Loads on a vehicle's roller deck are kept in line by hollow sheet-metal guides. Each guide must be held on top of a conveyor housing yet come off for service with one spanner.

Datum: middle of the guide's rear wall, on its inner face, at the housing's top surface; y along the guide, z up, depth towards the load, mm.
- Guide: 1.9 thick rear wall with 9 mm holes at y ±125, z 31, for M8 flange bolts put in from behind. Inside it is 55 high and 660 long.
- Housing top: 2.7 thick steel sheet, can be welded to. Its 13 mm driver holes at y ±60 and ±165, depth 15.1, must stay open. So must its 25 mm cable hole at y 0, depth 22.1, which on one of the two housings holds a rubber grommet with a lip 29 across.
- When the vehicle brakes, a 100 kg load pushes on the guide with about 200 N, at up to z 57.
- Indoors; two per vehicle, 80 a year.

Nobody can hold a nut inside the closed guide, so the bracket itself carries the thread. It is an upright plate of S235, welded to the housing, and the guide's rear wall bolts flat against it.

The driver holes begin at a depth of 15.1 − 6.5 = 8.6 mm. I take 7.94 mm plate, which just stays clear of them and still gives M8 six turns of thread. The grommet's lip begins at 22.1 − 14.5 = 7.6 mm, so the plate squeezes it by 0.3 mm, which rubber allows.

A weld has no room beside the driver holes, and behind the plate it would hold the guide's wall off. So the plate is welded on the load side only, with two 3 mm fillets, from y 80 to 140 and from y −80 to −140.

It is 286 mm long, 18 mm past each bolt, and 45 mm high, 14 mm above the bolts and well under the guide's roof. One long plate also spreads the push along the thin housing top. At its foot, counting only the 120 mm that is welded, 200 N × 57 mm over a section modulus of 1,260 mm³ is about 9 MPa, so the thread sets the thickness and bending does not. The blank is a laser-cut rectangle with two tapped holes.

The part in OpenSCAD (millimetres):

```openscad
// Guide bracket, drawn flat: x runs along the guide (the brief's y), y is up from the housing (its z), and the face at z = 7.94 lies against the guide's rear wall.

$fn = 96;

T_TAPPED = 7.94;
SIDES = [-1, 1];  // either side of the middle
GUIDE_BOLT_Y = 125;
GUIDE_BOLT_RISE = 31;
eps = 0.01;

// A box between pairs of coordinates.
module block(x, y, z) {
    translate([x[0], y[0], z[0]])
        cube([x[1] - x[0], y[1] - y[0], z[1] - z[0]]);
}

module holes(points, d) {
    for (p = points)
        translate([p[0], p[1], -eps])
            cylinder(d = d, h = T_TAPPED + 2 * eps);
}

difference() {
    block([-GUIDE_BOLT_Y - 18, GUIDE_BOLT_Y + 18], [0, GUIDE_BOLT_RISE + 14], [0, T_TAPPED]);
    holes([for (side = SIDES) [side * GUIDE_BOLT_Y, GUIDE_BOLT_RISE]], 8);
}
```
